An ANSI 25 chain pulls on the crossbar of a powered foot with 1.9 kN. Its last link hangs on a 2.3 mm pin held by two plates, one on each side of the crossbar's 4.9 mm web. You are designing the far plate, which also has to receive the two M3 screws that come through the other plate and the web; there is no room to hold loose nuts.

Datum is the pin's axis. The screws are 7 mm below it and 3.2 mm to either side. The plate stands in a trough 13.2 mm wide, whose floor is 16.5 mm below the pin and has 3.3 mm corner radii. Late in the step the chain slants and pushes up to 1.6 kN along the trough's width. The pin mustn't work loose. Five a year.

M3 screws alone shouldn't take 1.6 kN sideways, so the plate fills the trough: 13.14 mm wide, with edges ground to fit. The trough's walls then take the push, and the screws only the lift.

The plate is its own nut, which sets the thickness. At 3.04 mm it gives six turns of M3 thread. Quenched and tempered 42CrMo4 is strong enough for that and can still be tapped. The outline is laser-cut, then the holes are reamed and tapped in a jig.

The pin's eye is a 6 mm wide tongue, blended into the shoulders on 2 mm radii. Half the pull across it is 940 / (3.7 x 3.04) = 84 MPa. Its hole is 0.015 mm under the pin, for a press fit. The lower edge ends 1 mm above the trough's floor, so the plate seats on its sides and not in the corners.

The model, in FreeCAD:

```python
"""Chain nut link."""

import FreeCAD as App
import Part
from FreeCAD import Vector

PIN_D = 2.3
BAR_L = 18
RIB_T = 2.4
TROUGH_W = BAR_L - 2 * RIB_T
LINK_SCREW_X = 3.2
LINK_SCREW_DROP = 7
LINK_R = 3
NUT_LINK_T = 3.04
LINK_PLAY, LINK_SHOULDER, LINK_H, LINK_BLEND = 0.06, 2.5, 13, 2
PIN_PRESS = 0.015


def arc(x, y, radius, start, end):
    return Part.makeCircle(radius, Vector(x, y, 0), Vector(0, 0, 1), start, end)


def end_link_outline(width=TROUGH_W - LINK_PLAY):
    """The origin is the chain's pin."""
    side = width / 2
    bottom = -LINK_SHOULDER - LINK_H
    shoulder_r = 1
    blend_x = LINK_R + LINK_BLEND
    blend_y = -LINK_SHOULDER + LINK_BLEND
    shoulder_x = side - shoulder_r
    shoulder_y = -LINK_SHOULDER - shoulder_r
    foot_x = side - LINK_R
    foot_y = bottom + LINK_R

    right = [
        Part.makeLine(Vector(LINK_R, 0, 0), Vector(LINK_R, blend_y, 0)),
        arc(blend_x, blend_y, LINK_BLEND, 180, 270),
        Part.makeLine(Vector(blend_x, -LINK_SHOULDER, 0), Vector(shoulder_x, -LINK_SHOULDER, 0)),
        arc(shoulder_x, shoulder_y, shoulder_r, 0, 90),
        Part.makeLine(Vector(side, shoulder_y, 0), Vector(side, foot_y, 0)),
        arc(foot_x, foot_y, LINK_R, 270, 360),
    ]
    left = [e.mirror(Vector(0, 0, 0), Vector(1, 0, 0)) for e in reversed(right)]
    head = arc(0, 0, LINK_R, 0, 180)
    foot = Part.makeLine(Vector(foot_x, bottom, 0), Vector(-foot_x, bottom, 0))
    return Part.Face(Part.Wire(right + [foot] + left + [head]))


thickness = NUT_LINK_T
screw_hole = 3

link = end_link_outline().extrude(Vector(0, 0, thickness))
holes = [Part.makeCylinder((PIN_D - PIN_PRESS) / 2, thickness + 2, Vector(0, 0, -1))]
for sign in (-1, 1):
    holes.append(Part.makeCylinder(screw_hole / 2, thickness + 2,
                                   Vector(sign * LINK_SCREW_X, -LINK_SCREW_DROP, -1)))
link = link.cut(holes)

result = link
Part.show(result)
```
